The core takes the flux of a 50 Hz relay coil, at most 56 µWb peak, from a steel yoke to the armature; 500,000 are made a year. From the yoke's upper face, the pole face must stand 20.3 mm up, and a coil bobbin 17.9 mm high, with a bore of 7.1 mm at its narrowest, must be held down; the yoke is 2 mm thick with a 4 mm hole, countersunk at 90 degrees to 5.6 mm underneath. A copper ring 1.2 mm thick has to enclose about four fifths of the pole face and stay fixed below it; its opening has a radius of 4.57 mm, and its straight bar, 1.46 mm wide, crosses the pole 1.7 mm off the axis.

A stepped round piece in this quantity is cold headed, from soft C10C steel that is annealed afterwards. The shank is 7 mm in diameter to pass the bobbin. Its 38.5 mm² carries 56 µWb at 1.46 T.

The head is 9 mm across and 2.4 mm high. It overlaps the bobbin's bore and holds the bobbin down, and it fits inside the ring. A slot 1.6 mm wide and 1.5 mm deep, milled 1.7 mm off the axis, takes the ring's bar. About 50 mm² of pole face remains, more than the shank's section.

The ring lies 0.3 mm below the face, and two spots of the slot's edge are staked over it. At the other end, a 4 mm tail is riveted into the yoke's countersink, so no screw is needed. The pole face is ground after annealing, so that the armature lies flat on it, then copper and nickel plated.

The part in OpenSCAD (millimetres):

```openscad
// Core.

$fn = 96;
eps = 0.01;

CORE_D = 7;
POLE_Z = 6;
POLE_D = 9;
POLE_H = 2.4;
SLOT_Y = 1.7;
SLOT_W = 1.6;
SLOT_H = 1.5;
TAIL_D = 4;
TAIL_HEAD = 5.6;
SHADE_T = 1.2;
YOKE_T = 2;
YOKE_Z = -16.3;
LEG_H = POLE_Z - YOKE_Z;
BOBBIN_H = LEG_H - YOKE_T - POLE_H;
EDGE_R = 0.2;

// A quarter arc about (x, y), counterclockwise from angle start.
function arc(x, y, r, start) =
    [for (i = [0 : 16]) let (a = start + i * 90 / 16) [x + r * cos(a), y + r * sin(a)]];

CORE = concat(
    [[TAIL_D / 2, 0]],
    arc(CORE_D / 2 - EDGE_R, EDGE_R, EDGE_R, -90),
    [[CORE_D / 2, BOBBIN_H], [POLE_D / 2, BOBBIN_H]],
    arc(POLE_D / 2 - EDGE_R, BOBBIN_H + POLE_H - EDGE_R, EDGE_R, 0),
    [[0, BOBBIN_H + POLE_H]]
);

// A round piece from its half section (r, z).
module turned(corners) {
    rotate_extrude() polygon(corners);
}

module slot() {
    difference() {
        translate([-POLE_D / 2, -SLOT_W / 2, 0])
            cube([POLE_D, SLOT_W, SLOT_H + eps]);
        // the slot's edge is staked over the ring
        for (x = [-2.2, 2.2])
            translate([x - 0.6, -SLOT_W / 2 - eps, SHADE_T])
                cube([1.2, 0.4 + eps, SLOT_H - SHADE_T + 2 * eps]);
    }
}

// The dents that the staking tool leaves beside the slot.
module stake_marks() {
    for (x = [-2.2, 2.2])
        translate([x - 0.6, -SLOT_W / 2 - 0.5 - 0.2, SHADE_T])
            cube([1.2, 0.4, SLOT_H]);
}

difference() {
    turned(concat(
        [[0, -YOKE_T], [TAIL_HEAD / 2, -YOKE_T], [TAIL_D / 2, (TAIL_HEAD - TAIL_D) / 2 - YOKE_T]],
        CORE
    ));
    translate([0, SLOT_Y, BOBBIN_H + POLE_H - SLOT_H]) {
        slot();
        stake_marks();
    }
}
```
